- Top of a laser cutting head. It guides the tube that holds the fibre, and lets the fibre be shifted sideways to centre the beam.
- Datum: the barrel's top face, on the beam axis; heights upward.
- Below it the barrel has a bore of 41.4 mm, 8 deep. Four M4 set screws enter that bore from the sides at −4.5.
- The barrel's top has four M4 threads on a 50 mm circle.
- The fibre's tube is 23.96 mm across and slides 2 mm up or down. At mid travel its lower end is at −6 and the fibre's end at +51.5. It has two opposite keyways, 4.2 wide, at height +4, with floors 10.5 from the axis. It must not turn, and must lock at any height.
- A hand-turned focus ring, 41.5 mm across its collar, runs on top, under a 60 mm keeper ring that shares the barrel's four screws.
- Needed sideways shift: 0.7 mm each way.
- Clean surfaces, close to the lenses. 400 a year.

Two movements meet here, so each gets its own surface. Sideways, a 40 mm spigot stands in the 41.4 mm bore, which leaves exactly 0.7 mm all round. The four set screws push on it from the sides. The plate's own screw holes are 6 mm for M4, so they allow 1 mm. Holes of 5.5 mm would allow 0.75 mm, only 0.05 mm more than the spigot has: one that lies 0.1 mm off its thread would stop the shift first, at 0.65 mm. The screws' 9 mm washers still cover the 6 mm holes at full shift. The keeper ring's holes are 5.5 mm, and I ask its designer to open them to 6 mm as well: it has only 0.1 mm of room round the focus ring's collar, so it has to shift with the plate. The model below doesn't include the keeper ring.

Up and down, the tube slides in a 24 mm H7 bore. Spigot and disc together make that bore 15.5 mm long, but with the tube raised by 2 mm only 12 mm of it guides. The 0.04 mm of play then lets the tube tilt by 0.19°, which moves the fibre's end 0.17 mm sideways. The lock screw takes up this play, as it presses the tube against the far side of the bore, so the beam must be centred with that screw tight.

The disc is 60 mm across and 8 mm thick. Two M4 threads cross it at mid-height, in line with the keyways: one for a guide screw that stops the tube turning, one for a lock screw. They leave 2 mm of metal above and below.

I turn it from 303 stainless. It needs no coating that could flake towards the lenses, and its threads stand frequent loosening better than aluminium would.

CAD program (OpenSCAD, mm):

```openscad
// Head top plate. The barrel's top face, the brief's datum, lies at z = 60 here.

$fn = 96;
eps = 0.01;

BARREL_TOP = 60;
TOP_PLATE_FACE = BARREL_TOP + 8;
TOP_PLATE_SIZE = 60;
CENTRING_SPIGOT = 40;
CENTRING_FLOOR = 52;
TUBE_SPIGOT = 24;

SCREW_CIRCLE = 50;
SCREW_HOLE = 6;  // wide, so that the spigot ends the sideways shift, not a screw
SCREW_HOLE_DEPTH = 9;
FOCUS_THREAD = 4;
FOCUS_LEVEL = BARREL_TOP + 4;

module top_plate() {
    bore = TUBE_SPIGOT / 2;
    spigot = CENTRING_SPIGOT / 2;
    outside = TOP_PLATE_SIZE / 2;
    bottom = CENTRING_FLOOR + 0.5;

    rotate_extrude()
        polygon([
            [bore, bottom],
            [spigot - 0.3, bottom],
            [spigot, bottom + 0.3],
            [spigot, BARREL_TOP],
            [outside, BARREL_TOP],
            [outside, TOP_PLATE_FACE - 0.5],
            [outside - 0.5, TOP_PLATE_FACE],
            [bore + 0.4, TOP_PLATE_FACE],
            [bore, TOP_PLATE_FACE - 0.4]
        ]);
}

module screw_holes() {
    for (k = [0:3])
        rotate([0, 0, 45 + 90 * k])
            translate([SCREW_CIRCLE / 2, 0, TOP_PLATE_FACE - SCREW_HOLE_DEPTH])
                cylinder(d = SCREW_HOLE, h = SCREW_HOLE_DEPTH + eps);
}

// focus lock on -Y, focus guide on +Y
module focus_screw_threads() {
    translate([0, 0, FOCUS_LEVEL])
        rotate([90, 0, 0])
            cylinder(d = FOCUS_THREAD, h = TOP_PLATE_SIZE + 2 * eps, center = true);
}

difference() {
    top_plate();
    screw_holes();
    focus_screw_threads();
}
```
